Design the removable end of a propeller's tail. It closes the flow shape, holds a thin aluminium fairing in place, and gives access to the nut that keeps the propeller on.

Datum is the fairing's aft end, a ring 38 mm outside and 35.7 inside. Forward of it, the rotor offers an M32 × 1 internal thread from 0.5 to 6.8 mm. Inside stand fixed parts, while your piece turns around them at 1,750 r/min: a spindle that ends 3.7 mm aft, an M8 nut (15 mm over corners) from 2.7 mm aft to 4.1 mm forward, and a 26 mm washer further forward. Beyond it lies a 26 mm bush flange, which turns with your piece. Allow for 0.2 mm of end play each way.

Seawater must get in here to flush the bearings. The workshop removes the piece often, and it must not seize to the stainless thread. 150 a year.

A plastic thread can't seize in stainless steel and doesn't corrode, and the only load is the hold on the fairing. Acetal takes up little water, so the thread keeps its fit. The cap is turned from bar.

Its 38 mm rim presses on the fairing's end. The M32 × 1 spigot reaches 7 mm forward; a relief in the first 2 mm lets the rim seat before the thread runs out.

The inside is stepped around the fixed parts. An 18 mm room leaves 1.5 mm round the nut's corners, and its floor lies 1.3 mm beyond the spindle. From 2.3 mm forward, a 28 mm bore clears washer and flange by 1 mm all round.

The crown stands 7 mm aft and tapers to a 20 mm face, with 2 mm of floor. Two 3 mm holes through it, 14 mm apart, take a pin spanner and let the flushing water in.

CAD program (CadQuery, mm):

```python
"""Hub cap."""

import cadquery as cq

CAP_THREAD = 32
TAIL_D = 38
CAP_RIM = 4
CAP_CROWN, CAP_SPIGOT, CAP_FLOOR, CAP_STEP, NUT_ROOM, WASHER_ROOM = 7, 7, -5, 2.3, 18, 28
CAP_HOLE, CAP_HOLE_R = 3, 7  # for a pin spanner and the flushing water
CAP_RELIEF = (0, 2, CAP_THREAD - 1.4)
CAP_OUTSIDE = [
    (20, -CAP_CROWN),
    (TAIL_D - 1.5, -CAP_RIM),
    (TAIL_D, 0),
    (CAP_THREAD, 0),
    (CAP_THREAD, CAP_SPIGOT - 0.6),
    (CAP_THREAD - 2 * 0.6, CAP_SPIGOT),
]
CAP_INSIDE = [
    (NUT_ROOM, CAP_FLOOR),
    (NUT_ROOM, CAP_STEP),
    (WASHER_ROOM, CAP_STEP),
    (WASHER_ROOM, CAP_SPIGOT - 0.2),
    (WASHER_ROOM + 2 * 0.2, CAP_SPIGOT),
]


def turned(rows):
    """The solid between a turned contour, as (diameter, z), and the axis."""
    points = [(0, rows[0][1]), *((d / 2, z) for d, z in rows), (0, rows[-1][1])]
    return cq.Workplane("XZ").polyline(points).close().revolve(360, (0, 0), (0, 1))


start, end, root = CAP_RELIEF
relief = (
    cq.Workplane("XY", origin=(0, 0, start))
    .circle((CAP_THREAD + 1) / 2)
    .circle(root / 2)
    .extrude(end - start)
)

result = (
    turned(CAP_OUTSIDE)
    .cut(turned(CAP_INSIDE))
    .cut(relief)
    .faces("<Z")
    .workplane(origin=(0, 0, 0))
    .pushPoints([(CAP_HOLE_R, 0), (-CAP_HOLE_R, 0)])
    .hole(CAP_HOLE)
)
```
